This arm carries the left side of a sprung parachute lid on a drone and swings it 70° open, rear edge up. Measure from the hinge axis: aft, up, and outward from the longeron's face.

The pivot is a 4 mm shoulder screw with 8 mm between the longeron and its head. The lid is 1 mm thick. Its two 2.2 × 6.5 mm screws stand 38 mm aft and 8 out, where its underside is 6 mm above the axis, and 85 aft and 21 out, where it is 0.5 below. The fixed front edge of the opening lies 26 aft and 6 up, and the arm must swing round it.

A spring hooks to a 4 mm post, 28 mm from the axis, pointing forward and 10° down with the lid shut. It pulls with 31 N shut and 18 N open, toward a point 124 aft and 25 down. A 4 mm stop screw stands 1 aft and 39 down. Outdoor use, 60 °C; 200 a year.

The hinge lies ahead of the opening and below the deck, so a straight arm would hit the opening's edge. I use a gooseneck: a 10 mm wide arc round the axis that passes the edge with 2 mm to spare. Its spoke still has 2° left at 70°.

A crank 11 mm wide points forward from the pivot. It holds the spring's post, and its flank meets the stop screw at full opening, so the lid itself strikes nothing; its screws take the jerk as the arm stops. The spring's torque is 31 N × 8.4 mm = 0.26 N m shut and 18 × 27.5 = 0.5 N m open.

The foot follows the lid's underside and is about 6.3 mm thick, which gives each screw about 5.3 mm of thread. The arm is 7.4 mm thick and runs on a 4.2 mm bore.

It is printed in ASA for the sun, lying on its flat inner face, so that the layers run round the neck and not across it.

CAD program (CadQuery, mm):

```python
"""Left lid arm, drawn shut in the aircraft's axes: x forward from the nose, y left from the middle, z up from the chord plane.

The hinge axis lies at x = -316, z = 49, and the longeron's outer face at y = 56. The sill is the fixed ledge round the opening.
"""

import math
import cadquery as cq

ROOT_Y = 215
TIP_Y = 955
BODY_WALL = 1.0
SEAM, BOND = 0.1, 0.15  # half the glue line between two skins; glue line on a skin
LEADING = [(-30, -6), (0, 0), (30, -6), (60, -27), (85, -60), (105, -98), (130, -150), (160, -195), (190, -226), (ROOT_Y, -244),
           (300, -289), (500, -396), (700, -503), (790, -552), (860, -598), (910, -639), (TIP_Y, -684)]  # y, x
TRAILING = [(0, -688), (56, -688), (66, -682), (85, -660), (125, -626), (170, -607), (200, -603), (ROOT_Y, -604)]  # y, x
EDGE, WEDGE, WEDGE_L = 0.6, 0.075, 60  # half the trailing edge; slope and length of the straight run ahead of it
CAMBER = 0.206  # fullness of the section above
REFLEX = 0.04  # rise of the mean line to the trailing edge; it trims the wing for cruise with the balance point at x = -395
CROWN = [(-688, 0), (-640, 18), (-540, 34), (-440, 47), (-340, 59), (-260, 67), (-190, 70), (10, 70)]  # x, height of the deck
CROWN_SPAN = 320  # where the deck would fall to the chord plane
NOSE = (190, 3.4)  # length and bluntness of the nose, above
SHOULDER = [(-688, 72), (-540, 110), (-400, 129), (-250, 133), (10, 133)]  # x, half the width of the pod
BLEND, BLEND_OUT = 76, 38  # run from pod to wing, and its end outside the shoulder
NACELLE_Y, NACELLE_END, NACELLE_R = 162, -689, 32
NACELLE = [(NACELLE_END, NACELLE_R), (-640, NACELLE_R), (-595, 31), (-550, 26.5), (-515, 20), (-490, 12.5), (-476, 5)]  # x, radius
FAIRING_H, FAIRING_W = 7, 14  # fillet between nacelle and wing
LID = [(-336, 98), (-395, 95), (-449, 86)]  # x, half width
LEDGE = 6
SILL_DEPTH = 2 * BODY_WALL + BOND
PIVOT = (-316, 49)  # x, z of the hinge
ARM_SCREWS = [(-354, 64), (-401, 77)]
OPENS = 70
ARM_T = 7.4
ARM_W = 10
FOOT_T = 6.5
STOP_R = 38
CRANK_R = 28
CRANK_W = 11
CRANK_ANGLE = -10
PLATE_T = 2
LONGERON_Y = 55
PILOT = 1.7


def spaced(first, last, step):
    count = max(round(abs(last - first) / step), 4)
    return [first + (last - first) * k / count for k in range(count + 1)]


def faired(rows, at):
    """The value at a station, on a smooth curve through rows of (station, value) that never overshoots them."""
    k = min(max(sum(r[0] <= at for r in rows) - 1, 0), len(rows) - 2)
    rates = [(rows[i + 1][1] - rows[i][1]) / (rows[i + 1][0] - rows[i][0]) for i in (max(k - 1, 0), k, min(k + 1, len(rows) - 2))]
    p, q = (2 * a * b / (a + b) if a * b > 0 else 0 for a, b in zip(rates, rates[1:]))
    (x0, a), (x1, b) = rows[k], rows[k + 1]
    h, t = x1 - x0, (at - x0) / (x1 - x0)
    return (1 + 2 * t) * (1 - t) ** 2 * a + t * (1 - t) ** 2 * h * p + t * t * (3 - 2 * t) * b + t * t * (t - 1) * h * q


def ease(t):
    t = min(max(t, 0), 1)
    return t * t * (3 - 2 * t)


def leading(y):
    return faired(LEADING, y)


def trailing(y):
    return faired(TRAILING, y)


def aerofoil(s, chord):
    """Height of the reflexed section at the fraction s of its chord."""
    nose = min(s * chord / max(chord - WEDGE_L, 0.6 * chord), 1)
    return (EDGE + (WEDGE - REFLEX) * chord * (1 - s)) * math.sqrt(nose * (2 - nose)) + CAMBER * chord * math.sqrt(nose) * (1 - nose) ** 2.2


def height(s, y):
    """Height of the skin: the wing's section, blended into the pod and raised round the nacelles."""
    chord = leading(y) - trailing(y)
    x, root_chord = leading(y) - s * chord, leading(ROOT_Y) - trailing(ROOT_Y)
    wing = aerofoil(s, root_chord + (chord - root_chord) * math.exp((y - ROOT_Y) / 150))
    length, bluntness = NOSE
    nose = math.sqrt(1 - (1 - min(s * chord / (length - 0.6 * math.hypot(y, 10)), 1)) ** bluntness)
    crown = faired(CROWN, x + (trailing(0) - trailing(y)) * s ** 6)
    pod = (EDGE + crown * (1 - (y / CROWN_SPAN) ** 2)) * nose
    body = wing + (pod - wing) * ease((faired(SHOULDER, x) + BLEND_OUT - y) / BLEND)
    radius = faired(NACELLE, x) if x < NACELLE[-1][0] else 0
    return body + FAIRING_H * ease((radius - body) / 20) * ease((radius + FAIRING_W - abs(y - NACELLE_Y)) / 20) * ease((1 - s) * chord / 40)


def surface(x, y):
    return height(min(max((leading(y) - x) / (leading(y) - trailing(y)), 0), 1), y)


def outward(x, y):
    return cq.Vector(surface(x - 0.5, y) - surface(x + 0.5, y), surface(x, y - 0.5) - surface(x, y + 0.5), 1).normalized()


def skin_z(x, y, depth=0):
    """Height at which a layer lies that is depth inside the outer skin."""
    return SEAM + surface(x, y) - depth / outward(x, y).z


def on_skin(x, y):
    """A place square to the skin, z outward and x forward."""
    normal = outward(x, y)
    return cq.Plane(cq.Vector(x, y, skin_z(x, y)), cq.Vector(1, 0, 0) - normal * normal.x, normal)


def patch(front, rear, depth, base=0):
    """A solid between a layer of the skin and the height base; front and rear are (x, least y, greatest y)."""
    wires, count = [], max(round((rear[2] - rear[1]) / 8), 6)
    for x in spaced(front[0], rear[0], 10):
        y0, y1 = (a + (b - a) * (x - front[0]) / (rear[0] - front[0]) for a, b in zip(front[1:], rear[1:]))
        points = [cq.Vector(x, y, skin_z(x, y, depth)) for y in (y0 + (y1 - y0) * k / count for k in range(count + 1))]
        top = cq.Edge.makeSpline(points, parameters=list(range(len(points))))
        rest = cq.Wire.makePolygon([points[-1], cq.Vector(x, y1, base), cq.Vector(x, y0, base), points[0]])
        wires.append(cq.Wire.assembleEdges([top, *rest.Edges()]))
    return cq.Solid.makeLoft(wires)


def polar(radius, angle):
    return radius * math.cos(math.radians(angle)), radius * math.sin(math.radians(angle))


ARM_Y = LONGERON_Y + PLATE_T / 2 + 0.3  # inner face of the hinge arms
POST_SHANK = 4


def sill_edge():
    edge_x = LID[0][0] - LEDGE
    return cq.Vector(edge_x, skin_z(edge_x, ARM_Y + ARM_T, SILL_DEPTH))


def open_angle():
    """Of an arm's spoke at its stop, 2 degrees short of the sill's edge."""
    reach = sill_edge() - cq.Vector(*PIVOT)
    return math.degrees(math.atan2(reach.y, reach.x)) + 2


def hinge_arm():
    """Gooseneck that swings round the sill's edge."""
    pivot, edge_x = cq.Vector(*PIVOT), sill_edge().x
    radius, spoke = (sill_edge() - pivot).Length + 2 + ARM_W / 2, open_angle() + OPENS
    (x0, y0), (x1, y1) = ARM_SCREWS
    ends = ((pivot.x + STOP_R + CRANK_W, ARM_Y - 2, y0 + 8), (x1 - 12, ARM_Y - 2, y1 + 12))

    foot = (
        cq.Workplane("XY")
        .polyline([(edge_x - 6, ARM_Y), (edge_x - 6, y0 + 5), (x1 + 6, y1 + 4.5), (x1 - 5, y1 + 4.5), (x1 - 5, ARM_Y)])
        .close()
        .extrude(100)
        .cut(patch(*ends, BODY_WALL + FOOT_T, -5))
    )

    hinge = cq.Workplane("XZ", origin=(PIVOT[0], ARM_Y, PIVOT[1]))
    start, middle, end = 140, (146 + spoke) / 2, spoke + 6
    inner, outer = radius - ARM_W / 2, radius + ARM_W / 2
    neck = (
        hinge.moveTo(*polar(outer, start))
        .threePointArc(polar(outer, middle), polar(outer, end))
        .tangentArcPoint(polar(inner, end), relative=False)
        .threePointArc(polar(inner, middle), polar(inner, start))
        .tangentArcPoint(polar(outer, start), relative=False)
        .close()
        .extrude(-ARM_T)
    )
    boss = hinge.circle(6).extrude(-ARM_T)
    bar = hinge.transformed(rotate=(0, 0, spoke)).rect(radius, ARM_W, centered=False).extrude(-ARM_T)
    crank_plane = hinge.transformed(rotate=(0, 0, CRANK_ANGLE))
    crank = crank_plane.moveTo(STOP_R / 2 + 0.5, 0).slot2D(STOP_R + 1 + CRANK_W, CRANK_W).extrude(-ARM_T)
    pivot_hole = crank_plane.circle(2.1).extrude(-ARM_T)
    post_hole = crank_plane.moveTo(CRANK_R, 0).circle(POST_SHANK / 2 + 0.05).extrude(-ARM_T)
    plate = boss.union(neck).union(bar).union(crank).cut(pivot_hole).cut(post_hole)

    arm = foot.union(plate).intersect(patch(*ends, BODY_WALL + BOND))
    for x, y in ARM_SCREWS:
        arm = arm.cut(cq.Workplane(on_skin(x, y)).circle(PILOT / 2).extrude(-10))
    return arm


result = hinge_arm()
```
